Fitters on a quay open this lid to reach the wiring of an underwater vehicle, then close it again for work at 30 m.

- It closes a round plastic pot: 114 bore, 140 outside, with a ramped mouth and four M6 threads on a 127 circle.
- The tether's connector goes through its middle. It has an M24 x 1.5 thread 22 long, a face seal outside, and a 6 mm nut inside.
- Two plug-in terminal blocks hang inside, 31 to each side of the middle. Each is held by two M3 screws, 38.5 apart.
- The tether's pull is taken elsewhere.
- Pressure is 3 bar from outside. After a season the seal will stick, and there must be no need to prise the lid.

A lid that seals on its bore is pressed home by the water and doesn't depend on how hard the screws are tightened. So it has a 113.8 spigot, 12 long, with a groove for one O-ring.

Getting it off again is the harder task. Two M6 threaded holes lie on the screw circle, midway between the fixing screws. Under them is the pot's solid rim, so two of the lid's own screws can jack it up evenly.

The plate is 14 mm thick. It takes the connector's thread, and the M3 holes for the terminal blocks are blind, with almost 5 mm left, so none of them can leak. Three bar bends it to about 6 MPa, more at the central hole.

The spigot is hollowed to 94, which clears the blocks' corners.

It is turned from acetal rod, like the rim it seats on, so the two shrink together in frost.

The part in OpenSCAD (millimetres):

```openscad
// Junction lid.

$fn = 96;

SIDES = [-1, 1];
SPIGOT_L = 12;
SPIGOT_PLAY = 0.1;
GROOVE_W = 3.4;
GROOVE_DEEP = 2;
POWER_BLOCK = [30.5, 12];
BLOCK_EAR = [8, 3];
BLOCK_X = 31;
POT_D = 140;
POT_BORE = 114;
POT_PCD = 127;
LID_T = 14;
CONNECTOR_THREAD = 24;
LEAD_IN = 0.8;
THREAD_PITCH = 0.5;  // M3
THREAD_DEPTH = 7;
CLEAR = 6.6;  // M6
eps = 0.01;

function ring_of(diameter, count, first = 0) =
    [for (k = [0 : count - 1]) diameter / 2 * [cos(first + 360 * k / count), sin(first + 360 * k / count)]];

POT_SCREWS = ring_of(POT_PCD, 4, 45);
JACKING_HOLES = ring_of(POT_PCD, 2);

function block_screws(x, block) = [for (k = SIDES) [x, k * (block[0] + BLOCK_EAR[0]) / 2]];

LID_BLOCK_SCREWS = concat(block_screws(BLOCK_X, POWER_BLOCK), block_screws(-BLOCK_X, POWER_BLOCK));

module bore(d, z0, z1) {
    translate([0, 0, z0 - eps])
        cylinder(d = d, h = z1 - z0 + 2 * eps);
}

module drilled(d, spots, z0, z1) {
    for (p = spots)
        translate(p) bore(d, z0, z1);
}

// Blind tapped holes that run up from z = 0: the thread, some pitches of core hole beyond it, the drill's point.
module tapped(d, depth, spots, beyond = 3) {
    core = (d - THREAD_PITCH) / 2;
    drilled = depth + beyond * THREAD_PITCH;
    for (p = spots)
        translate(p)
            rotate_extrude()
                polygon([
                    [0, -eps], [d / 2, -eps], [d / 2, depth],
                    [core, depth], [core, drilled], [0, drilled + 0.6 * core]
                ]);
}

// The lid with its hollow spigot, chamfered rims and cord groove.
module body() {
    lid_r = POT_D / 2;
    spigot_r = POT_BORE / 2 - SPIGOT_PLAY;
    spigot_bore_r = (POT_BORE - 20) / 2;
    groove_r = POT_BORE / 2 - GROOVE_DEEP;
    groove_z = -SPIGOT_L / 2;

    rotate_extrude($fn = 360)
        polygon([
            [0, 0],
            [spigot_bore_r, 0],
            [spigot_bore_r, -SPIGOT_L],
            [spigot_r - LEAD_IN, -SPIGOT_L],
            [spigot_r, -SPIGOT_L + LEAD_IN],
            [spigot_r, groove_z - GROOVE_W / 2],
            [groove_r, groove_z - GROOVE_W / 2],
            [groove_r, groove_z + GROOVE_W / 2],
            [spigot_r, groove_z + GROOVE_W / 2],
            [spigot_r, 0],
            [lid_r - LEAD_IN, 0],
            [lid_r, LEAD_IN],
            [lid_r, LID_T - LEAD_IN],
            [lid_r - LEAD_IN, LID_T],
            [0, LID_T]
        ]);
}

difference() {
    body();
    drilled(CLEAR, POT_SCREWS, 0, LID_T);
    drilled(6, JACKING_HOLES, 0, LID_T);  // M6: two of its own screws jack it off here
    bore(CONNECTOR_THREAD, 0, LID_T);  // M24 x 1.5
    tapped(3, THREAD_DEPTH, LID_BLOCK_SCREWS);
}
```
